All connections of a welding positioner end on one plate at the back of its column; 100 a year. It closes an opening 360 × 140 mm. Zero is the opening's middle, seen from behind, x to the right and y up. The wall has M6 threads at x = 0 and ±195, y = ±85. A cover begins at y = 108.

It carries:
- two M23 sockets at (-110, 35) and (70, 35): 20 mm body, four M3 screws on a 22.6 mm square
- a 500 A welding socket at (0, -40): 31 mm hole, with a 4 mm key on top that stops it turning
- three M12 grease nipples at y = 35, x = -36, 0 and 36
- a battery box at (135, 15): M4 screws 35 mm above and below, its lead through the middle
- inside, an earth bar centred at (-110, -15), 120 × 16 mm: M5 screws 100 mm apart, level. It also earths the plate, which is painted.

Fitters pull heavy cables here. They have no access to nuts behind the small screws.

Small screws without nuts need threads in the plate, and that sets the thickness. At 6 mm, the M3 threads are two diameters long and the M5 still 1.2. The same thickness resists the pull of the welding cable. I use S235, laser cut. The threads' core holes are drilled, then tapped: at 2.5 mm, those for M3 are too narrow to laser cleanly through 6 mm.

The plate is 420 × 190 mm with R10 corners. It laps the opening by 30 mm at the sides and 25 above and below, and ends 13 mm under the cover. Six 8 mm holes take the M6 screws with play.

The openings follow the list: two of 20 mm with four M3 threads each, three of 12.5 mm for the nipples, and an 8 mm way for the battery lead between two M4 threads. The 31 mm hole has a 4.4 mm notch at the top, which holds the welding socket's key when its plug is twisted.

Two M5 threads at x = -160 and -60 take the earth bar from inside. The plate stays flat, and the strip under the bar is kept free of paint, so the bar can lie fully against bare steel and earth the plate.

CAD program (build123d, mm):

```python
"""Connector plate."""

from build123d import *

opening_w = 360
panel_opening_h = 140
panel_t = 6
lid_lap = 30
lid_screw_lap = 15
lid_r = 10
lid_hole = 8
power_at, encoder_at, battery_at, earth_bar_at, return_at = (-110, 35), (70, 35), (135, 15), (-110, -15), (0, -40)
nipple_ats = [(-36, 35), (36, 35), (0, 35)]  # two for the ball race, the middle one for the teeth
socket_hole = 20
socket_pitch = 22.6
return_hole = 31
return_key = 4
nipple_hole = 12.5
battery_pitch, battery_way = 70, 8
earth_bar_screw_pitch = 100


def grid_of(width, height, about=(0, 0)):
    """The four corners of a rectangle."""
    return [(about[0] + i * width / 2, about[1] + j * height / 2) for j in (-1, 1) for i in (-1, 1)]


def lid_screws(opening_h, columns=(-1, 0, 1)):
    """Screws round an opening of the rear wall, about its middle."""
    return [(i * (opening_w / 2 + lid_screw_lap), j * (opening_h / 2 + lid_screw_lap)) for j in (-1, 1) for i in columns]


socket_screws = [p for at in (power_at, encoder_at) for p in grid_of(socket_pitch, socket_pitch, at)]
battery_screws = [(battery_at[0], battery_at[1] + j * battery_pitch / 2) for j in (-1, 1)]
earth_bar_holes = [(side * earth_bar_screw_pitch / 2, 0) for side in (-1, 1)]


def lid_outline(opening_h):
    with BuildSketch() as outline:
        RectangleRounded(opening_w + 2 * lid_lap, opening_h + 2 * lid_screw_lap + 20, lid_r)
        with Locations(*lid_screws(opening_h)):
            Circle(lid_hole / 2, mode=Mode.SUBTRACT)
    return outline.sketch


panel_threads = {3: socket_screws, 4: battery_screws, 5: [(earth_bar_at[0] + x, earth_bar_at[1]) for x, _ in earth_bar_holes]}


def connector_outline():
    with BuildSketch() as outline:
        add(lid_outline(panel_opening_h))
        for d, places in ((socket_hole, [power_at, encoder_at]), (return_hole, [return_at]), (nipple_hole, nipple_ats), (battery_way, [battery_at])):
            with Locations(*places):
                Circle(d / 2, mode=Mode.SUBTRACT)
        with Locations((return_at[0], return_at[1] + return_hole / 2)):
            Rectangle(return_key + 0.4, 6, mode=Mode.SUBTRACT)  # keeps the socket from turning
    return outline.sketch


with BuildPart() as plate:
    extrude(connector_outline(), amount=panel_t)
    for d, places in panel_threads.items():
        with Locations(*places):
            Hole(d / 2)

result = plate.part
```
